The switch cabinet on our transfer cart needs a door, IP65, 12 a year. Sizes are from its middle, seen from outside, x to the right.

- Frame: 970 × 490 outside, opening 890 × 410. A hollow seal 12 mm wide lies round the opening and pushes back with 160 N in all.
- Left edge: two hinges at y = ±122, each with two M6 screws, 44 apart, at x = -470.
- Right edge: two quarter-turn latches with M22 stems, whose cams reach 45 mm and grip behind the frame.
- Two bought sockets, up to 2.4 kg each: body 110 mm, flange 190 mm, six M6 screws on a 160 mm circle. Heavy cables get pulled on them.
- A key switch, a reset button and two cable glands, all M22.

Two stiffening bars are welded inside at y = ±140. No nuts behind the sockets, please: nobody can reach them.

The sockets decide the thickness. Their screws need threads in the door itself, and 6 mm of S235 gives an M6 screw six turns. With the two bars, the same plate stays flat against the seal's 160 N. It weighs about 21 kg, which two hinges carry.

The door is 970 × 490 mm, flush with the frame. The latch holes are at x = 425, y = ±150. From there a 45 mm cam reaches x = 470, 25 mm past the opening's edge, while the hole stays inside the seal. The hinge screws at x = -470 lie outside the seal, so they open no leak.

The sockets get 112 mm holes at x = -165 and 295, 460 mm apart, so their flanges stand well clear of each other. Switch, button, glands and latches all share a 22.5 mm hole.

One laser pass cuts the outline and all the holes, and tapping follows. There is no bend.

The model, in build123d:

```python
"""Door."""

from math import cos, radians, sin
from build123d import *

CABINET_W = 970
CABINET_H = 490
DOOR_T = 6
LATCHES = [(425, -150), (425, 150)]
HINGE_YS = (-122, 122)
HINGE_X = -492
HINGE_SCREW = 22
FITTING_XS = (-165, 295)
FITTING_Y = -35
FITTING_PCD = 160
FITTING_HOLE = 112
DOOR_GLANDS, KEY_AT, RESET_AT = [(-290, -185), (185, -185)], (385, -185), (245, 172)
BUTTON_HOLE = 22.5


def circle(pcd, count, start=0, centre=(0, 0)):
    """Points on a bolt circle."""
    angles = [radians(start + 360 * k / count) for k in range(count)]
    return [(centre[0] + pcd / 2 * cos(a), centre[1] + pcd / 2 * sin(a)) for a in angles]


FITTING_SCREWS = [spot for x in FITTING_XS for spot in circle(FITTING_PCD, 6, 0, (x, FITTING_Y))]
FRAME_HINGE_SCREWS, DOOR_HINGE_SCREWS = ([(HINGE_X + side * HINGE_SCREW, y + dy) for y in HINGE_YS for dy in (-HINGE_SCREW, HINGE_SCREW)] for side in (-1, 1))

with BuildPart() as door:
    with BuildSketch():
        RectangleRounded(CABINET_W, CABINET_H, 6)
    extrude(amount=DOOR_T)
    with Locations(*[(x, FITTING_Y) for x in FITTING_XS]):
        Hole(FITTING_HOLE / 2)
    with Locations(KEY_AT, RESET_AT, *DOOR_GLANDS, *LATCHES):
        Hole(BUTTON_HOLE / 2)
    with Locations(*FITTING_SCREWS, *DOOR_HINGE_SCREWS):
        Hole(6 / 2)

result = door.part
```
